Eight of these carry a one-tonne tracked machine on its rubber tracks; 160 are needed a year.

Measured from the roller's mid-plane and axis:
- The axle is fixed and 25 mm thick, 55 mm above the belt's inner face.
- Two 25 × 52 × 15 bearings have their outer faces at ±47.5 mm. Outside each sits a 52 × 7 lip seal.
- The track frame's legs stand at ±57 mm before the bolts draw them in by about 0.5 mm each.
- The belt has two rows of guide horns, 21 mm high, reaching out to ±31 mm. They pass under the roller.
- On a kerb one roller can take half the machine, 5.5 kN.
- It runs in mud, grit and water, and is never greased.

I carry the belt outside its horns, so the roller has two treads with a waist between them. The treads are 110 mm in diameter, to suit the axle height, and run from 33 to 48 mm each side. That leaves 2 mm beside the horns. It also puts each tread right over its bearing, so the 5.5 kN goes straight through and hardly loads the waist.

The waist is 60 mm in diameter. It lies 25 mm inside the tread, which clears the 21 mm horns by 4 mm.

Each end is bored 52 mm and 23 mm deep, for the bearing, the seal and 1 mm between them. The hub round it is 68 mm, leaving an 8 mm wall. A 40 mm bore joins the two seats. The ends stop at ±55.5 mm, clear of the frame.

Everything is round, so I turn it from C45 bar.

The model, in CadQuery:

```python
"""Roller."""

import cadquery as cq

TREAD_IN = 33
TREAD_OUT = 48
FRAME_W = 130
FRAME_T = 8
ROLLER_D = 110
WAIST_D = 60
HUB_D, HUB_BORE, HUB_GAP, SEAL_SLEEVE_L = 68, 40, 1, 9  # rollers and idlers run on two sealed 6205, each behind a lip seal
WHEEL_PLAY = 1  # the axle is this much shorter than the gap between the frame's legs, which the bolts draw in against it; the roller is shorter still, by HUB_GAP at each end
ROLLER_SPAN = FRAME_W - 2 * FRAME_T - WHEEL_PLAY
BEARING_D = 52
BEARING_W = 15


def bearing_seats(width):
    """The half section of a wheel's bore, from one end of its hub to the middle."""
    end, r = width / 2 - HUB_GAP, BEARING_D / 2
    floor = width / 2 - SEAL_SLEEVE_L - BEARING_W
    return [(HUB_BORE / 2, floor), (r, floor), (r, end - 1), (r + 0.5, end), (HUB_D / 2 - 1, end), (HUB_D / 2, end - 1)]


r = ROLLER_D / 2
half = [*bearing_seats(ROLLER_SPAN), (HUB_D / 2, TREAD_OUT), (r - 2, TREAD_OUT), (r, TREAD_OUT - 2), (r, TREAD_IN + 2), (r - 2, TREAD_IN), (WAIST_D / 2, TREAD_IN)]
roller = (
    cq.Workplane("XZ")
    .polyline([*half, *[(x, -z) for x, z in half[::-1]]])
    .close()
    .revolve(360, (0, 0), (0, 1))
)

result = roller
```
